This part is the floor of a precision balance; everything else mounts on it. Datum: pan axis (0,0), bench z 0, y rearward, mm. Its underside lies at z 8. The covers leave x ±114.5, y −192.5 to 145.5, but only x ±94.5 ahead of y −116.5.

Seats (x,y,z):
Levelling spindles, M6: (±104,−87,19). Their drive plates, M3: (±101.8,−64.3,30), (±81.3,−84.8,30). The motors' gears hang under these plates at (±91.6,−74.6), down to z 17.2, and mustn't slip off their shafts.
Rear foot and port plate, M3 from below, against the underside: (0,122,8), (±48,132,8). Their screws reach z 13.8 and 13.
Weigh cell, M4 from below: (±18,70,16), (0,61,16). Overload screw, M4: (0,−43,15). Cell cover, reaching x ±44, y −55 to 79, M3: (±39,−35,16), (±39,60,16).
Main board, M3: (±69,88,18), (−62,139,18), (−14,139,18), (38,139,18).
Calibration drive: 4 mm pins (±16,−66,18); M3 (±12,−83,14), (30,−75,17).
Level sensor, M3: (86,33,15), (86,57,15). Earth, M3: (49,54,18).
Housing, 2.9 screws from below: (±107,−50,32), (±107,125,44). Display stand, same screws: (±80,−135,22.5), (±80,−175,13.5).

A palm adds 50 N at the pan. Spills happen. 3,000 a year.

Nearly forty seats at a dozen heights, 3,000 times a year, call for a die casting. I use aluminium A380, then drill, ream and tap the holes, because the cell, pins and spindles need truer positions than a casting gives.

The floor is 3 mm thick with a low rim. The palm puts 50 × 122 / 209 = 29 N on the two spindles. If it all comes through the weigh cell's screws, the floor bends most at the front one, y 61, where 29 × (87 + 61) / (228 × 3² / 6) gives about 13 MPa on average, before the ribs help. The load enters through three bosses that span only 45 mm; if a strip no wider than that carried it all, 29 × 148 / (45 × 3² / 6) would give 64 MPa. A380 yields near 160 MPa.

A frame of ribs runs under the edge of the cell cover. It stops 0.3 mm below the cover's seats, so the cover rests on its four bosses. The narrow gap slows draughts but doesn't seal: the ribs dam liquid on the floor, which runs off over the rim, 0.7 mm lower, yet a splash onto the gap can creep in. So the gap must be closed: lay a bead of soft, neutral-cure silicone along the ribs before the cover goes on, and keep it off the four seats.

The housing and stand posts are cored from below. That keeps the tall ones' walls near 2.2 mm and lets the screw heads in, up to a 2.5 mm seat. Bosses and ribs have 1.7 to 5° of draft. The M6 threads are 11 mm long, so the spindles stay well engaged over their travel.

CAD program (FreeCAD, mm):

```python
"""Chassis."""

import math

import FreeCAD as App
import Part
from FreeCAD import Vector

PITCH = 0.5  # M3
CAST_R = 0.6  # floor corners of die castings
PRESS = 0.02  # holes for pressed dowels are reamed so much under size
SHEET = 1.5  # thickness of the spindles' drive plates


def pair(x, *rest):
    return [(x, *rest), (-x, *rest)]


def level(places, z):
    return [(*p[:2], z) for p in places]


SHAFT_L = 10
BASE_W = 234
BASE_REAR = 148
BASE_R = 10
SKIRT_Z = 11
WALL = 2.5
SHOULDER_Y, NOSE_W, NOSE_Y = -119, 194, -195  # the stand
FLOOR_Z, RIM_Z, RIM_INSET = 8, 15, WALL + 0.6  # underside and rim of the chassis
TOWERS = [*pair(107, -50, 32), *pair(107, 125, 44)]  # carry the housing
STAND_TOWERS = [*pair(80, -135, 22.5), *pair(80, -175, 13.5)]
REAR_FOOT = (0, 122)
PORT_SCREWS = pair(48, 132)
PORT_BOSS_Z = 14.5
MAIN_Z = 18
MAIN_FRONT = 82
MAIN_SCREWS = [*pair(69, 88), (-62, 139), (-14, 139), (38, 139)]
MODULE = 0.8
TEETH = 22
HUB_L = 4.3
GEAR_R = MODULE * TEETH / 2
FEET = pair(104, -87)
FOOT_H = 5.5
FOOT_BOSS_Z = 19
LEVEL_TRAVEL = FLOOR_Z - FOOT_H
SPINDLE_GEAR_Z = FOOT_BOSS_Z + LEVEL_TRAVEL
VIAL = (86, 45, 15)
VIAL_EAR = 12
VIAL_SCREWS = [(VIAL[0], VIAL[1] + y, VIAL[2]) for y, _ in pair(VIAL_EAR, 0)]
PLATE_Z, PLATE_SCREWS = SPINDLE_GEAR_Z + SHAFT_L - SHEET, pair(14.5, 0)
LEVEL_DRIVES = [App.Placement(Vector(x, y, PLATE_Z), App.Rotation(Vector(0, 0, 1), turn))
                * App.Placement(Vector(0, 2 * GEAR_R, 0), App.Rotation())
                for (x, y), turn in zip(FEET, (45, -45))]
PLATE_BOSSES = [tuple(drive.multVec(Vector(*p, 0))) for drive in LEVEL_DRIVES for p in PLATE_SCREWS]
CELL_Z = 16
CELL_SCREWS = [*pair(18, 70), (0, 61)]
ARM_SCREWS = pair(5.5, -43)
COVER_SCREWS = [*pair(39, -35), *pair(39, 60)]
COVER_FRONT = -55
COVER_REAR = 79
WEIGHT_Y = -66
GUIDE_PINS, GUIDE_BOSS_Z, BRACKET_SCREWS, BRACKET_Z, FLAG_X = pair(16, WEIGHT_Y), 18, pair(12, -83), 14, 30
SENSOR_SCREW = (FLAG_X, WEIGHT_Y - 9, 17)
EARTH_SCREW = (49, 54, 18)


def bore(d, depth, places):
    """Holes drilled down from their places."""
    return [Part.makeCylinder(d / 2, depth, Vector(x, y, z - depth)) for x, y, z in places]


def outline(points, z):
    """A closed wire at z with square corners; the third number rounds that corner."""
    arcs = []
    for i, (x, y, r) in enumerate(points):
        corner = Vector(x, y, z)
        before = (Vector(*points[i - 1][:2], z) - corner).normalize()
        after = (Vector(*points[(i + 1) % len(points)][:2], z) - corner).normalize()
        middle = corner + (before + after) * (r * (1 - math.sqrt(0.5)))
        arcs.append((corner + before * r, middle, corner + after * r))
    edges = []
    for i, arc in enumerate(arcs):
        edges.append(Part.Arc(*arc).toShape())
        edges.append(Part.LineSegment(arc[2], arcs[(i + 1) % len(arcs)][0]).toShape())
    return Part.Wire(edges)


def both_sides(half):
    return [*half, *[(-p[0], *p[1:]) for p in half[::-1] if p[0]]]


def footprint(inset, narrowing=0):
    total = inset + narrowing
    side, nose = BASE_W / 2 - total, NOSE_W / 2 - total
    return both_sides([(nose, NOSE_Y + total, 10 - total),
                       (nose, SHOULDER_Y + total, 13 + total),
                       (side, SHOULDER_Y + total, max(5 - inset, 1.5) - narrowing),
                       (side, BASE_REAR - total, BASE_R - total)])


def layer(inset, z0, z1, draft):
    """The footprint drawn from z0 to z1, narrowing by the draft."""
    narrowing = abs(z1 - z0) * math.tan(math.radians(draft))
    return Part.makeLoft([outline(footprint(inset), z0), outline(footprint(inset, narrowing), z1)], True, True)


def pad(x0, x1, y0, y1, z0, z1, draft):
    t = (z1 - z0) * math.tan(math.radians(draft))
    # a wedge narrows along y, so it is stood up
    block = Part.makeWedge(x0, z0, -y1, -y1 + t, x0 + t, x1, z1, -y0, -y0 - t, x1 - t)
    block.rotate(Vector(0, 0, 0), Vector(1, 0, 0), 90)
    return block


def posts(places, d, z0, z1, draft):
    """Round bosses or holes, d across at z1 and widening toward z0."""
    length = z1 - z0
    foot_r = d / 2 + length * math.tan(math.radians(draft))
    return [Part.makeCone(foot_r, d / 2, length, Vector(p[0], p[1], z0)) for p in places]


def floor_at(shape, z):
    """The largest level face at z."""
    level_faces = [f for f in shape.Faces if f.BoundBox.ZMin > z - 0.01 and f.BoundBox.ZMax < z + 0.01]
    return max(level_faces, key=lambda f: f.Area)


OVERLOAD_STOP = (0, ARM_SCREWS[0][1], CELL_Z - 1)
# diameter, depth, places
CHASSIS_HOLES = [
    (6, FOOT_BOSS_Z - FLOOR_Z, level(FEET, FOOT_BOSS_Z)),
    (3, 6, PLATE_BOSSES),
    (3, MAIN_Z - FLOOR_Z, level(MAIN_SCREWS, MAIN_Z)),
    (3, CELL_Z - FLOOR_Z, level(COVER_SCREWS, CELL_Z)),
    (3, BRACKET_Z - FLOOR_Z, level(BRACKET_SCREWS, BRACKET_Z)),
    (3, PORT_BOSS_Z - FLOOR_Z, level([*PORT_SCREWS, REAR_FOOT], PORT_BOSS_Z)),
    (3, SENSOR_SCREW[2] - FLOOR_Z, [SENSOR_SCREW]),
    (3, VIAL[2] - FLOOR_Z, VIAL_SCREWS),
    (3, EARTH_SCREW[2] - FLOOR_Z, [EARTH_SCREW]),
    (4, OVERLOAD_STOP[2] - FLOOR_Z, [OVERLOAD_STOP]),
    (4 - PRESS, GUIDE_BOSS_Z - FLOOR_Z, level(GUIDE_PINS, GUIDE_BOSS_Z)),
    (4.5, CELL_Z - FLOOR_Z, level(CELL_SCREWS, CELL_Z)),
    (3.4, WALL, TOWERS + STAND_TOWERS)]


def chassis_casting():
    casting = layer(RIM_INSET, FLOOR_Z, RIM_Z, 2)
    casting = casting.cut(layer(RIM_INSET + 1.8, RIM_Z, SKIRT_Z, 5))
    casting = casting.makeFillet(CAST_R, floor_at(casting, SKIRT_Z).Edges)

    added = []
    for x, _ in pair(56, 0):  # ribs
        added.append(pad(x - 1.5, x + 1.5, -100, MAIN_FRONT - 4, SKIRT_Z, RIM_Z, 5))
    added.append(pad(-57, 57, 68.5, 71.5, SKIRT_Z, RIM_Z - 0.5, 5))
    x = COVER_SCREWS[0][0]  # a frame of ribs under the cell cover stiffens the floor, dams spills and slows draughts
    for side, _ in pair(x, 0):
        added.append(pad(side - 1.5, side + 1.5, COVER_FRONT - 1, COVER_REAR + 1, SKIRT_Z, CELL_Z - 0.3, 5))
    for y in (COVER_FRONT + 0.5, COVER_REAR - 0.5):
        added.append(pad(-x - 1.5, x + 1.5, y - 1.5, y + 1.5, SKIRT_Z, CELL_Z - 0.3, 5))
    for d, _, places in CHASSIS_HOLES[1:-1]:
        added += posts(places, d + 4, SKIRT_Z, places[0][2], 2.5)
    added += posts(FEET, 12.2, SKIRT_Z, FOOT_BOSS_Z, 2.5)
    added += posts([drive.Base for drive in LEVEL_DRIVES], 5, SKIRT_Z, SPINDLE_GEAR_Z - HUB_L - 0.6, 2.5)  # keep the gears on their shafts

    hollows = []
    for x, y, z in TOWERS + STAND_TOWERS:
        draft = 1.7 if z > 30 else 3
        added += posts([(x, y)], 10.8, SKIRT_Z, z, draft)
        hollows += posts([(x, y)], 6.4, FLOOR_Z, z - WALL, draft)

    casting = casting.multiFuse(added).removeSplitter()
    casting = casting.cut(hollows).removeSplitter()
    return casting.makeFillet(CAST_R, [e for e in floor_at(casting, SKIRT_Z).Edges if e.isClosed()])


holes = []
for d, depth, places in CHASSIS_HOLES:
    holes += bore(d, depth, places)
holes += bore(3 - PITCH, 6 + 2 * PITCH, PLATE_BOSSES)  # tap drill of the blind holes

result = chassis_casting().cut(holes).removeSplitter()
Part.show(result)
```
